Close the gap where a 17.5 mm steel shaft slides out of a steering shaft's tube. The tube's sleeve is 29 mm across, with four lengthwise ribs 0.7 mm high that run up to its end, and ends in a flange, 32.5 mm across and 2 mm thick; from the flange's end face the tube's 24 mm mouth sticks out another 4.8 mm, narrowing to 19.8 mm round an 18 mm hole. A fitter pushes the cover home by hand in the car. A spring ring of 1 mm wire, one and a quarter turns with a 1.05 mm pitch and 23.2 mm inside, is available to press it on the shaft. The shaft slides up to 113 mm through the cover, in grease on one side and salt splash on the other, at -30 to 80 °C. The whole has to pass a 42 mm opening. Make 200,000 a year.

It must snap onto a flange and wipe a moving shaft, so it is moulded in NBR, which stands the grease.

- The skirt has a groove 32 mm across for the 32.5 mm flange, and a 29.6 mm mouth that hooks behind it. The mouth stretches over the sleeve's ribs, by 0.4 mm at each. The undercut is small enough to push on by hand and to strip from the mould.
- Behind the groove the inside stays wide enough to clear the tube's mouth.
- Two lips, 16.7 mm across, grip the shaft by 0.4 mm a side. The outer one wipes off dirt and the inner one seals; the recess between them holds grease.
- The wire's seat lies directly over the inner lip. It is 23.7 mm across, so the 23.2 mm ring bites 0.25 mm a side, and wide enough for the overlapping turns.
- The boot is 35.5 mm across and 20.5 mm long, and passes the opening.

The model, in FreeCAD:

```python
"""Boot. A wiper and a sealing lip under the wire ring run on the shaft, with grease between them. Its skirt snaps over the sleeve's flange.
x runs along the shaft from the skirt's open end; the flange's end face comes to x = 3.5."""

import math

import FreeCAD as App
import Part
from FreeCAD import Vector

NECK_D = 24
SHAFT_D = 17.5
FLANGE_D = 32.5
FLANGE_T = 2
BOOT_L = 20.5
BOOT_D = 35.5
BOOT_NECK_D = 24.8
SKIRT_T = 1.5
WIRE_X, WIRE_D, WIRE_R, WIRE_BITE = 15.5, 1, 12.1, 0.25
WIRE_ARC = 450
WIRE_PITCH = 1.05
LIP_GRIP, SKIRT_GRIP, SKIRT_BORE = 0.4, 0.25, 29.6  # on the shaft and on the flange, a side


def turned(profile, rounds=()):
    """An (x, radius) profile revolved about x; rounds are (corner's number, radius)."""
    points = [Vector(x, y, 0) for x, y in profile]
    ends = [(p, p) for p in points]
    arcs = {}
    for corner, radius in rounds:
        p = points[corner]
        back = (points[corner - 1] - p).normalize()
        ahead = (points[(corner + 1) % len(points)] - p).normalize()
        angle = back.getAngle(ahead) / 2
        trim = radius / math.tan(angle)
        start, end = p + back * trim, p + ahead * trim
        middle = p + (back + ahead).normalize() * (radius / math.sin(angle) - radius)
        ends[corner] = (start, end)
        arcs[corner] = Part.Arc(start, middle, end).toShape()

    edges = []
    for i in range(len(points)):
        edges.append(Part.LineSegment(ends[i - 1][1], ends[i][0]).toShape())
        if i in arcs:
            edges.append(arcs[i])
    return Part.Face(Part.Wire(edges)).revolve(Vector(0, 0, 0), Vector(1, 0, 0), 360)


r, neck, lip, groove, seat = BOOT_D / 2, BOOT_NECK_D / 2, SHAFT_D / 2 - LIP_GRIP, SKIRT_T + FLANGE_T, FLANGE_D / 2 - SKIRT_GRIP
bed, half = WIRE_R - WIRE_D / 2 + WIRE_BITE, (WIRE_PITCH * WIRE_ARC / 360 + WIRE_D) / 2
outside = [(0, r), (6.2, r), (9, neck + 1.6), (11, neck + 1.4), (12, neck), (WIRE_X - half, neck), (WIRE_X - half, bed), (WIRE_X + half, bed),
           (WIRE_X + half, neck + 0.1), (BOOT_L - 2.5, neck), (BOOT_L - 1.5, lip + 2.1), (BOOT_L, lip + 1.5)]
inside = [(BOOT_L, lip), (BOOT_L - 0.8, lip), (BOOT_L - 1.8, lip + 0.8), (WIRE_X + 1.5, lip + 0.8), (WIRE_X + 0.5, lip), (WIRE_X - 0.5, lip),
          (groove + 5.5, NECK_D / 2 - 0.8), (groove + 5.2, NECK_D / 2 + 0.3), (groove + 0.1, r - 3), (groove + 0.1, seat),
          (SKIRT_T, seat), (SKIRT_T + 0.1, SKIRT_BORE / 2), (0.9, SKIRT_BORE / 2), (0, seat)]

result = turned(outside + inside, [(0, 1.5), (1, 3), (9, 1)])
Part.show(result)
```
